Background: a couch top slides lengthwise on rails at both sides of a long box. This is one side wall; both are alike.

Datum: rear end, underside.

- Box length 2,010 mm. It stands on a 15 mm floor plate, takes 6 mm lids on top and 12 mm cross pieces between the walls at both ends.
- The floor plate is held at 1,055 and 2,035 mm from the rear; behind the first of these the box overhangs freely.
- The sliding top passes 109 mm above the floor plate.
- Rail on the outer face: centre 66 mm up, 31 M6 screws at 60 mm pitch, the first 70 mm from the rear.
- A 4 mm strip, also outside: four M5 screws 8 mm up, at 110, 380, 650 and 920 mm.
- Keypad leads pass through 1,740 mm from the rear, 18 mm up; they need 15 mm.
- Load from two carriages 390 mm apart: 7.3 kN down, 5.7 kN up.
- The wall moves with the couch, so mass counts. 200 a year.

The two carriage forces bend the wall most at the front carriage: 5,700 × 390 = 2.2 kN m. A bar of 20 by 96 mm, less an M8 hole in its lower edge, has a section modulus of 22,700 mm³ and sees 98 MPa. 6061-T6 bears that easily at a third of steel's weight, about 10 kg a wall.

With the lid on, 96 mm of height comes to 102 mm and leaves 7 mm under the moving top.

The 20 mm thickness gives the rail screws full thread, and M8 screws from the floor plate still have 6 mm of wall on each side. Rail and strip holes are tapped right through, so the same piece serves left and right.

Eight M8 holes below and nine M6 above are spaced to miss the cross holes. A 20 mm hole passes the leads. A stock bar of 25 by 100 mm is sawn to length and milled to 20 by 96 mm, as the rail takes the shape of the face that it is screwed to. Jig drilling, tapping and paint follow; the rail's seat stays bare on both faces, so that the piece still serves left and right.

The model, in CadQuery:

```python
"""Beam side, drawn where it sits in the couch: its rear end lies at y = -2780, its underside at z = 650 and its outer face at x = 145; y runs toward the front."""

import cadquery as cq

PITCH = {5: 0.8, 6: 1, 8: 1.25}
CLEARANCE = {5: 5.5, 6: 6.6, 8: 9}
BEAM_DUCT = (-1040, 668)
BEAM_DUCT_D = 20
LONG_TRAVEL = 1400
CARRIAGE_Z = 635
CARRIAGE_T = 15
BEAM_X, BEAM_T, BEAM_H, BEAM_Y, BEAM_END_T, LONG_RAIL_Z, BLOCKS_Y = 125, 20, 96, (-2780, -770), 12, 716, (-2705, -2315)
BEAM_Z = CARRIAGE_Z + CARRIAGE_T
BEAM_LID_T = 6
BRAKE_STRIP_Y = (-2780, -1750)


def grid(us, vs):
    return [(u, v) for u in us for v in vs]


def pair(half, middle=0):
    return middle - half, middle + half


def middle(limits):
    return sum(limits) / 2


def shrunk(limits, by):
    return limits[0] + by, limits[1] - by


def row(pitch, count, centre=0):
    return [centre + pitch * (k - (count - 1) / 2) for k in range(count)]


def tap(body, z, ys, d, bite, way):
    """Tapped holes, drilled two pitches past the thread."""
    thread = bite + 2 * PITCH[d]
    drill = thread + 2 * PITCH[d]
    points = grid([BEAM_X + BEAM_T / 2], ys)
    return (
        body.copyWorkplane(cq.Workplane("XY", origin=(0, 0, z)))
        .pushPoints(points)
        .circle((d - PITCH[d]) / 2)
        .cutBlind(way * drill)
        .pushPoints(points)
        .circle(d / 2)
        .cutBlind(way * thread)
    )


BEAM_ENDS_Y = shrunk(BEAM_Y, BEAM_END_T / 2)
LONG_MID = middle(BLOCKS_Y) + LONG_TRAVEL / 2

bar = (
    cq.Workplane("YZ", origin=(BEAM_X, 0, 0))
    .moveTo(middle(BEAM_Y), BEAM_Z + BEAM_H / 2)
    .rect(BEAM_Y[1] - BEAM_Y[0], BEAM_H)
    .extrude(BEAM_T)
    # cable duct
    .pushPoints([BEAM_DUCT])
    .circle(BEAM_DUCT_D / 2)
    .cutBlind(BEAM_T)
    # beam end screws
    .pushPoints(grid(BEAM_ENDS_Y, pair(28, BEAM_Z + BEAM_H / 2)))
    .circle(CLEARANCE[5] / 2)
    .cutBlind(BEAM_T)
    # long rail screws, tapped right through
    .pushPoints(grid(row(60, 31, LONG_MID), [LONG_RAIL_Z]))
    .circle(6 / 2)
    .cutBlind(BEAM_T)
    # brake strip screws, tapped right through
    .pushPoints(grid(row(270, 4, middle(BRAKE_STRIP_Y)), [BEAM_Z + 8]))
    .circle(5 / 2)
    .cutBlind(BEAM_T)
)

# carriage screws from below, lid screws from above
bar = tap(bar, BEAM_Z, row(270, 8, middle(BEAM_Y)), 8, 35 - CARRIAGE_T, 1)
bar = tap(bar, BEAM_Z + BEAM_H, row(240, 9, middle(BEAM_Y)), 6, 12 - BEAM_LID_T, -1)

result = bar
```
